- Stands between a servo motor and the iron gear housing of a robot's base joint; centres the motor and keeps the grease in.
- Housing: a milled pad about 130 mm square, with a bore of 58 that has an O-ring recess round its mouth, and four M8 threads on a 145 circle.
- Motor: 6.4 kg, flange 130 square, pilot 110 x 5 mm, four holes for M8 on the same circle.
- The motor's gear hangs in the bore. It is 50 mm over its teeth, with a sleeve of 38 above them, and is fitted last. Its length can follow the plate's thickness.
- About 14 N m of motor torque at peak.
- 300 a year.

The plate steps down from the motor's 110 mm pilot to the housing's 58 mm bore, so both centrings should sit in one piece of metal. The load is small; 6061 plate, milled, is enough.

It is 134 mm square and 10 thick. On top is a seat of 110, 6 mm deep, which leaves 1 mm under the motor's pilot and a 4 mm floor. An O-ring recess of 116 runs round its mouth. Below, a pilot 5 mm long enters the housing with 0.12 mm of play, and its flat face closes the O-ring there.

The opening is 48 mm. The gear's 38 mm sleeve passes, its 50 mm teeth don't, so the plate goes on to the motor before the gear. Four 9 mm holes let the motor's own M8 screws run through into the housing, and the plate needs none of its own.

The part in CadQuery (millimetres):

```python
"""Motor plate 1."""

import cadquery as cq

WIDE_FIT = 0.12
LEAD = 0.5  # lead-in chamfer
CLEAR = {3: 3.4, 4: 4.5, 5: 5.5, 6: 6.6, 8: 9, 10: 11, 12: 13.5}  # clearance holes
CORD = 2
GROOVE_DEEP = 1.55
GLAND = 3 * CORD  # the recess of an O-ring round a pilot is this much wider than the pilot

MOTOR_1 = {"pilot": 110, "bolt_circle": 145, "screw": 8}
MOTOR_PLATE_1 = (134, 10, 5)  # bright plate under motor 1: across, thickness, length of its pilot
PINION_ROOM = 58


def sealed_seat(d, mouth, floor):
    """The bore for a pilot, with the recess of an O-ring round its mouth."""
    recess = mouth - GROOVE_DEEP
    return (
        cq.Workplane("XZ")
        .polyline([
            (0, mouth),
            ((d + GLAND) / 2, mouth),
            ((d + GLAND) / 2, recess),
            (d / 2 + LEAD, recess),
            (d / 2, recess - LEAD),
            (d / 2, floor),
            (0, floor),
        ])
        .close()
        .revolve(360, (0, 0), (0, 1))
    )


across, thick, pilot = MOTOR_PLATE_1

result = (
    cq.Workplane("XY")
    .box(across, across, thick, centered=(True, True, False))
    .edges("|Z")
    .fillet(14)
    .faces("<Z")
    .workplane(origin=(0, 0, 0))
    .circle((PINION_ROOM - WIDE_FIT) / 2)
    .extrude(pilot)
    .cut(sealed_seat(MOTOR_1["pilot"], thick, thick - 6))
    .faces(">Z")
    .workplane(origin=(0, 0, 0))
    .hole(PINION_ROOM - 10)
    .faces(">Z")
    .workplane(origin=(0, 0, 0))
    .polarArray(MOTOR_1["bolt_circle"] / 2, 45, 360, 4)
    .hole(CLEAR[MOTOR_1["screw"]])
)
```
